The top of a twelve-note tongue drum, 400 a year, is struck with 27 mm rubber balls and must sound G3, A3, B3, D4, E4, G4, A4, B4, D5, E5, G5 and A5, bear a 250 N hand on any tongue, and live at 30 to 60% humidity. Measured from the middle of its underside, x lengthwise, it is glued to a 450 × 280 mm rim with 8 mm corners (inner faces at x = ±206 and y = ±128, the long ones bevelled 2 mm), to blocks that fill x = ±159 to ±206, and to a divider 11 mm wide along y = 0; the glued roots give like some 30 mm of extra tongue. Each tongue needs a flat seat for a 20 mm pickup disc centred 12 mm from its block, and a tuner must be able to trim it from below.

Quartersawn padauk (entered as rosewood), 19 mm thick, with the grain along the tongues, gives stiffness where they bend. Two boards are edge-glued along the middle rib. The end walls and blocks hold the top across its grain, so it must be dried to 6% moisture before it is glued down, about where wood settles at 30% humidity. A dry room then hardly shrinks it; glued at 10%, it would try to shrink by some 1.2 mm across its 280 mm (4 points at 0.11% each) and could split.

Eight slits end at x = ±159, where the blocks begin, and six cross cuts part the strips into facing tongues 65 to 251 mm long. Oval eyes, 5 mm wide, spread the stress at the slit ends. The rib is still 13 mm wide between them, which covers the divider.

Length alone doesn't give the notes with straight root lines. Scoops up to 9.8 mm deep lighten nine tips and raise them; arches soften three short tongues and lower them. A flat ramp, at least 24 mm long, leads into each arch and seats its disc. The thinnest neck, 4.9 mm on A5, takes about 53 MPa under 250 N at the tip, against a strength near 115.

The router works from both faces, so a short 2.5 mm cutter needs to reach only half the thickness.

The model, in CadQuery:

```python
"""Soundboard. Grain along the tongues. The blank, two boards edge-glued along the middle rib, is drawn as one"""

from math import asin, atan2, cos, degrees, hypot, sin, sqrt
import cadquery as cq

LENGTH, WIDTH, CORNER_R = 450, 280, 8
TOP_T = 19
SLIT_W, STRIP_PITCH, RIB_PITCH, TIP_R = 2.5, 39, 18, 6
ROOT_X, EYE_L, EYE_W = 159, 8, 5  # an oval eye ends each slit at the root line
SLIT_Y = sorted(side * (RIB_PITCH / 2 + i * STRIP_PITCH) for side in (-1, 1) for i in range(4))
STRIP_Y = sorted(side * (RIB_PITCH / 2 + (i + 0.5) * STRIP_PITCH) for side in (-1, 1) for i in range(3))
CROSS_X = [-7, 33, 73, 93, 53, 13]  # front to back
SCOOP_R = 750  # a scoop under the tip lightens it and raises the note
ARCH_R, ARCH_X = 30, ROOT_X - 35  # an arch near the root softens it and lowers the note; a flat ramp leads into it
TUNING = [  # note, cut, depth: the left and the right tongue of each strip
    (("A4", "scoop", 6.6), ("G4", "scoop", 8.0)),
    (("D4", "scoop", 6.7), ("D5", "scoop", 6.5)),
    (("A3", "scoop", 8.4), ("G5", "arch", 8.2)),
    (("G3", "scoop", 9.7), ("A5", "arch", 14.1)),
    (("B3", "scoop", 6.9), ("E5", "arch", 2.0)),
    (("E4", "scoop", 3.5), ("B4", "scoop", 9.8)),
]
TONGUES = [(note, cut, depth, side, x, y)
           for x, y, pair in zip(CROSS_X, STRIP_Y, TUNING) for side, (note, cut, depth) in zip((-1, 1), pair)]


def ramp(depth):
    """Slope and length of the flat that runs from the root line into an arch, tangent to it."""
    run, rise = ROOT_X - ARCH_X, ARCH_R - depth
    slope = asin(ARCH_R / hypot(run, rise)) - atan2(rise, run)
    return degrees(slope), (run - ARCH_R * sin(slope)) / cos(slope)


board = (
    cq.Workplane("XY")
    .box(LENGTH, WIDTH, TOP_T, centered=(True, True, False))
    .edges("|Z").fillet(CORNER_R)
    .faces(">Z").edges().fillet(CORNER_R)
)

crosses = (
    cq.Workplane("XY")
    .pushPoints(list(zip(CROSS_X, STRIP_Y)))
    .rect(SLIT_W, STRIP_PITCH)
    .extrude(TOP_T)
)
eyes = (
    cq.Workplane("XY")
    .pushPoints([(side * (ROOT_X - EYE_L / 2), y) for side in (-1, 1) for y in SLIT_Y])
    .slot2D(EYE_L, EYE_W)
    .extrude(TOP_T)
)
slits = (
    cq.Workplane("XY")
    .pushPoints([(0, y) for y in SLIT_Y])
    .rect(2 * ROOT_X - EYE_L, SLIT_W)
    .extrude(TOP_T)
    .union(crosses)
    .edges("|Z")
    .filter(lambda e: abs(e.Center().x) < ROOT_X - EYE_L)
    .fillet(TIP_R)
    .union(eyes)
)
board = board.cut(slits)

for _, cut, depth, side, x, y in TONGUES:
    profile = cq.Workplane("XZ", origin=(0, y, 0))
    if cut == "arch":
        slope, length = ramp(depth)
        profile = (
            profile.moveTo(side * ROOT_X, 0)
            .polarLine(length, 90 + side * (90 - slope))
            .tangentArcPoint((side * (ARCH_X - ARCH_R), depth - ARCH_R), relative=False)
            .close()
        )
    else:
        tip = x + side * SLIT_W / 2
        run = sqrt(depth * (2 * SCOOP_R - depth))
        profile = (
            profile.moveTo(x, 0)
            .lineTo(x, depth)
            .lineTo(tip, depth)
            .tangentArcPoint((tip + side * run, 0), relative=False)
            .close()
        )
    board = board.cut(profile.extrude(STRIP_PITCH / 2, both=True))

result = board
```
